- Spacer and running surface for the oil seal on a track drive's output shaft, 25 mm in diameter.
- Datum: the outer face of the shaft's bearing, whose inner ring is 33.6 mm across. The sprocket's hub, 46 mm across, begins 55 mm further out and is drawn against the sleeve by a nut.
- A 32 x 47 x 7 mm lip seal sits from 9 to 16 mm, in a 47 mm bore that opens at 22 mm. The housing's end is 54 mm across.
- Oil inside, mud and grit outside, up to 167 rpm.
- No oil may creep along the shaft.
- Number needed: 600 a year.

Grit under a seal lip wears a groove, so the lip runs on a hard, replaceable sleeve and not on the shaft. It is turned from 16MnCr5, case-hardened, and ground on the 32 mm track and in the bore.

The sleeve is 55 mm long and carries the nut's clamping force from the hub to the bearing's inner ring. Outside the seal a collar of 46 mm turns in the mouth of the 47 mm bore, with 0.5 mm of gap all round. Next to it a 53 mm flange covers the housing's end at 1 mm distance. Mud has to turn a corner through both gaps before it meets the seal. From there to the hub the sleeve is 36 mm across.

At the bearing end the bore has a recess, 27.4 mm in diameter and 2.1 mm long. It squeezes a 1.5 mm O-ring by a fifth on the shaft and closes the creep path.

The model, in CadQuery:

```python
"""Seal sleeve. z runs along the shaft toward the sprocket, and the bearing's outer face, the datum, lies at z = 65."""

import math
import cadquery as cq

LEAD_IN = 0.5
SMALL_LEAD = 0.3
EDGE_BREAK = 0.4
BEARINGS = {6002: (15, 32, 9, 20.4), 6003: (17, 35, 10, 22.8), 6202: (15, 35, 11, 21.4), 6204: (20, 47, 14, 28.6), 6205: (25, 52, 15, 33.6)}  # bore, outside, width, inner ring
TRACK_Y = 312
PLATE_GAP = 116
INNER_T = 10
INNER_Y = TRACK_Y - PLATE_GAP / 2 - INNER_T
SPROCKET_HUB_L = 44
SEAM_Y = 170
SPIGOT_D = 54
NECK_FACE = INNER_Y - SEAM_Y
SPIGOT_FACE = NECK_FACE + INNER_T + 3
NECK_BEARING_AT = 50
OUTPUT_SEAL_AT = 74
OUTPUT_SEAL_D = 47
SEAL_W = 7
OUTPUT_D = 25
SLEEVE_D, SLEEVE_NECK, GUARD_T, GUARD_GAP = 32, 36, 3, 1  # the sleeve's collar and flange make a labyrinth with the spigot, ahead of the seal
O_RING_RECESS = (27.4, 2.1)
SPROCKET_AT = TRACK_Y - SEAM_Y


def shaft_outline(start, steps, lead=LEAD_IN):
    """(radius, z) along a stepped shaft; steps are (diameter, end), and every outer corner has a lead-in."""
    points, sizes = [], [0, *[d for d, _ in steps], 0]
    for before, (d, end), after in zip(sizes, steps, sizes[2:]):
        first, last = (2 * lead if not other else 0 if d - other < 0.2 else (d - other) / 2 if d - other < 1.2 else lead for other in (before, after))
        points += [(d / 2 - first, start), (d / 2, start + first), (d / 2, end - last), (d / 2 - last, end)]
        start = end
    return list(dict.fromkeys(points))


def solid_outline(outline):
    return [(0, outline[0][1]), *outline, (0, outline[-1][1])]


def revolved(outline):
    """A piece turned about z from an outline of (radius, z)."""
    return cq.Workplane("XZ").polyline(outline).close().revolve(360, (0, 0, 0), (0, 1, 0))


SLEEVE_AT, SLEEVE_TO = NECK_BEARING_AT + BEARINGS[6205][2], SPROCKET_AT - SPROCKET_HUB_L / 2
GUARD_AT = (OUTPUT_SEAL_AT + SEAL_W + GUARD_GAP, SPIGOT_FACE + GUARD_GAP)
SLEEVE_OUTSIDE = shaft_outline(SLEEVE_AT, [(SLEEVE_D, GUARD_AT[0]), (OUTPUT_SEAL_D - GUARD_GAP, GUARD_AT[1]), (SPIGOT_D - GUARD_GAP, GUARD_AT[1] + GUARD_T), (SLEEVE_NECK, SLEEVE_TO)], EDGE_BREAK)


def seat(diameter, mouth, floor, lead):
    """The room of a bore with a lead-in at its mouth."""
    r = diameter / 2
    return revolved(solid_outline([(r + lead, mouth), (r, mouth + math.copysign(lead, floor - mouth)), (r, floor)]))


result = (
    revolved(solid_outline(SLEEVE_OUTSIDE))
    .cut(seat(OUTPUT_D, SLEEVE_TO, SLEEVE_AT, EDGE_BREAK))
    .cut(seat(O_RING_RECESS[0], SLEEVE_AT, SLEEVE_AT + O_RING_RECESS[1], SMALL_LEAD))
)
```
